We need a part that keeps a ball bearing's outer ring pressed on a lip in its bracket, so that a servo motor's shaft can't creep forward. The bearing is 19 mm outside. Its front face stands 0.25 mm proud of the flat seat around it, and 0.09 to 0.29 mm with all tolerances. You may press on the outer ring between 16.6 and 18.4 mm diameter. The inner ring, 10.2 mm outside, turns and must stay free.

The seat runs from 19.6 to 31.2 mm diameter, where a wall begins; pockets interrupt it between the screws. It has three M2 tapped holes on a 25 mm circle, at 30, 150 and 270 degrees. Ahead of the seat there are 3 mm of room, screw heads included.

The shaft pulls forward with up to 58 N; hold the ring with at least twice that at every tolerance. It gets to about 90 °C. Quantity: 100,000 a year.

The ring always stands proud, so a rigid plate would pass it the screws' whole clamping force. So the part is a spring: hard strip, 0.7 mm thick, pierced and blanked.

It is a flat ring, 30 mm outside and 20 inside, so it clears the wall by 0.6 mm and doesn't touch the 19 mm bearing. Only three tongues, 2.5 mm wide, reach over the outer ring. They stand midway between the screws, so the ring's arcs bow with them and soften the spring. I estimate 150 N at the smallest step, to be measured, against the 116 N asked.

The tongues end at 6.5 mm radius, 1.4 mm outside the turning inner ring. Their roots have 2 mm radii, because the stress is high there. The 2.4 mm screw holes leave 1.3 mm of metal on each side. With M2 pan heads of 1.6 mm the whole stands 2.3 mm high.

CAD program (build123d, mm):

```python
"""Bearing retainer. Flat, as it is before the bearing bends its tongues."""

import math
from build123d import *

M2_CLEAR = 2.4
RETAINER_T, RETAINER_OD, RETAINER_ID = 0.7, 30, 20
RETAINER_PCD = 25
RETAINER_ANGLES = (30, 150, 270)
TONGUE_W, TONGUE_R, TONGUE_ROOT_R = 2.5, 6.5, 2


def polar(r, degrees):
    return r * math.cos(math.radians(degrees)), r * math.sin(math.radians(degrees))


def circle_of(pcd, angles):
    return [polar(pcd / 2, a) for a in angles]


with BuildPart() as plate:
    with BuildSketch() as outline:
        Circle(RETAINER_OD / 2)
        Circle(RETAINER_ID / 2, mode=Mode.SUBTRACT)
        with PolarLocations(TONGUE_R, len(RETAINER_ANGLES), RETAINER_ANGLES[0] + 60):
            Rectangle(RETAINER_PCD / 2 - TONGUE_R, TONGUE_W, align=(Align.MIN, Align.CENTER))
        fillet([v for v in outline.vertices() if abs(math.hypot(v.X, v.Y) - RETAINER_ID / 2) < 0.001], TONGUE_ROOT_R)
        fillet([v for v in outline.vertices() if math.hypot(v.X, v.Y) < math.hypot(TONGUE_R, TONGUE_W / 2) + 0.001], RETAINER_T)
        with Locations(*circle_of(RETAINER_PCD, RETAINER_ANGLES)):
            Circle(M2_CLEAR / 2, mode=Mode.SUBTRACT)
    extrude(amount=RETAINER_T)

result = plate.part
```
